The battery of a benchtop medical robot slides out through the side of the base for charging, so its opening needs a door that staff can remove without tools. Twenty machines are built a year.

Measured from the base plate's top (z) and along the side (y):

- Opening: y 24 to 122, z 0 to 37, in a wall 3 mm thick. The outside should end up flush.
- Threaded M3 inserts lie behind the wall's inner face at (30, 18) and (116, 8). Knurled screws have 8 mm of thread.
- The battery weighs 1.3 kg. Its end stops 2.8 mm behind the wall's inner face, centred on y = 73.
- The door must keep the battery pressed into its socket, through two foam pads 20 x 20 x 4 mm at y = 49 and 97.

If the machine is laid on its side, the door holds 1.3 x 9.81 = 13 N of battery. That is little for a solid 3 mm plate, so ABS printed flat on its inner face is enough, and the face that takes the foam comes out smooth.

The plate is 97.4 x 36.4 mm, which leaves 0.3 mm all round in the opening. At 3 mm it lies flush with the wall. Its inner face is left plain: the 4 mm foam pads are glued there and squeezed to 2.8 mm, and that squeeze keeps the battery in its socket.

Two 3.4 mm holes meet the inserts near opposite ends. With 3 mm of door under the head, an 8 mm screw has 5 mm left for the insert. A shallow groove, 1 mm wide, runs down the outside.

The part in CadQuery (millimetres):

```python
"""Battery door. Lies flush in the box's side; its foam pads press the battery into its socket, against two ribs in the box at the battery's far end.
Here x is the brief's y, y is the brief's z, and z runs outward from the wall's inner face."""

import cadquery as cq

CLEAR = {2: 2.4, 2.5: 2.9, 3: 3.4, 4: 4.5}  # ISO 273
BOX_H = 39
BOX_WALL = 3
BOX_LID = 2
BOX_SEAM = 84
DOOR_Y, DOOR_PLAY, DOOR_SCREWS = (24, 122), 0.3, [(30, 18), (116, 8)]  # the battery's door


def block(xs, ys, zs):
    return cq.Workplane("XY", origin=(xs[0], ys[0], zs[0])).box(
        xs[1] - xs[0], ys[1] - ys[0], zs[1] - zs[0], centered=False
    )


door = (
    block((DOOR_Y[0] + DOOR_PLAY, DOOR_Y[1] - DOOR_PLAY), (DOOR_PLAY, BOX_H - BOX_LID - DOOR_PLAY), (0, BOX_WALL))
    .edges("|Z")
    .fillet(1)
    .cut(cq.Workplane("XY").pushPoints(DOOR_SCREWS).circle(CLEAR[3] / 2).extrude(BOX_WALL))
    .cut(block((BOX_SEAM - 0.5, BOX_SEAM + 0.5), (0, BOX_H), (BOX_WALL - 0.6, BOX_WALL)))
)

result = door
```
